Behind an armchair sitter, elastic straps stretch across a wooden frame 478 mm wide, and this cushion covers them. Heights run up the frame from its foot and depths forward from its rear face: the straps' front is at 46 mm, the frame's lower rail starts at 100 mm, and its top rail ends at 505 mm and must not be felt; four 24 mm buttons pull the cover in at heights of 250 and 410 mm, 80 mm to either side of the middle. The sitter leans on it with up to 450 N, the cover's sides should look rounded, and the yearly need is 2,000.

The straps give under the sitter, so moderate thickness is enough, except round the hard top rail. I contour-cut the cushion from slab foam of 23 kg/m3 with one profile along its width, which needs no mould.

In front of the straps it is 36 mm thick at the foot, 33 mm at a height of 300 mm and 52 mm at 420 mm, which makes a fuller roll below the shoulder blades. The top hooks over the rail with 23 mm of foam and rounds off towards the rear, which also locates the cushion while its glue sets.

It is 466 mm wide, 6 mm short of the frame on each side, so the cover can turn the corner softly over wadding, which fills out the square-cut foam there and is not drawn. A conical recess 50 mm wide at each button lets the cloth sink into a dimple without bunching the foam.

CAD program (CadQuery, mm):

```python
"""Back pad. It hooks over the top rail, and has a conical recess for each button.

It is drawn on its side: x = 0 is the frame's rear face and -x is forward, y is the height from the frame's foot, and z runs along the width from one end.
"""

import math
import cadquery as cq

LEFT, RIGHT = -1, 1
SIDES = (LEFT, RIGHT)
HALF = 239  # half width of the seat box and the back frame
CLOTH = 1  # one thickness for suede, webbing and nonwoven
POST_D = 45
BACK_H = 505
PAD_FOOT = 100
ROLL_R, BROW_R, SIDE_R = 27, 58, 16  # the padded back's roundings: the top's rear and front, and the sides'
BACK_FRONT = [(102, BACK_H + ROLL_R - BROW_R), (102, 420), (83, 300), (84, 190), (86, PAD_FOOT)]  # the padded back's front: depth from the frame's rear face, height
SEAM_Y = 80
SEAM_DEPTH = 4
BUTTON_ROWS = (250, 410)
DIMPLE_D = 50
DIMPLE_DEPTH = 12
DRILL_POINT = 118


def tan(degrees):
    return math.tan(math.radians(degrees))


def back_profile(sunk):
    """The pad from the side, with its top and front sunk by that much inside the padded back's."""
    roll, brow = ROLL_R - sunk, BROW_R - sunk
    top, thick = BACK_H + roll, BACK_FRONT[0][0]
    front = [(sunk - t, h) for t, h in BACK_FRONT]
    rear = -POST_D - CLOTH
    return (
        cq.Workplane("XY")
        .moveTo(rear, PAD_FOOT)
        .lineTo(rear, BACK_H)
        .lineTo(0, BACK_H)
        .radiusArc((-roll, top), -roll)
        .lineTo(BROW_R - thick, top)
        .radiusArc(front[0], -brow)
        .spline(front[1:], tangents=[(0, -1), (0, -1)], includeCurrent=True)
        .close()
    )


BUTTONS = [(s * SEAM_Y, h) for s in SIDES for h in BUTTON_ROWS]


def button_x(height):
    """The floor of a button's dimple."""
    (t0, h0), (t1, h1) = next(pair for pair in zip(BACK_FRONT, BACK_FRONT[1:]) if pair[1][1] <= height)
    return DIMPLE_DEPTH - t1 - (t0 - t1) * (height - h1) / (h0 - h1)


BACK_PAD_L = 2 * (HALF - SIDE_R + math.floor(math.sqrt(SIDE_R ** 2 - (SIDE_R - SEAM_DEPTH) ** 2)))

r, deep = DIMPLE_D / 2, DIMPLE_DEPTH / 2
recess = (
    cq.Workplane("XY")
    .polyline([(0, 0), (0, r), (deep, r), (deep + r / tan(DRILL_POINT / 2), 0)])
    .close()
    .revolve(360, (0, 0), (1, 0))
)

pad = back_profile(SEAM_DEPTH).extrude(BACK_PAD_L)
for y, h in BUTTONS:
    pad = pad.cut(recess.translate((button_x(h) - DIMPLE_DEPTH, h, BACK_PAD_L / 2 + y)))

result = pad
```
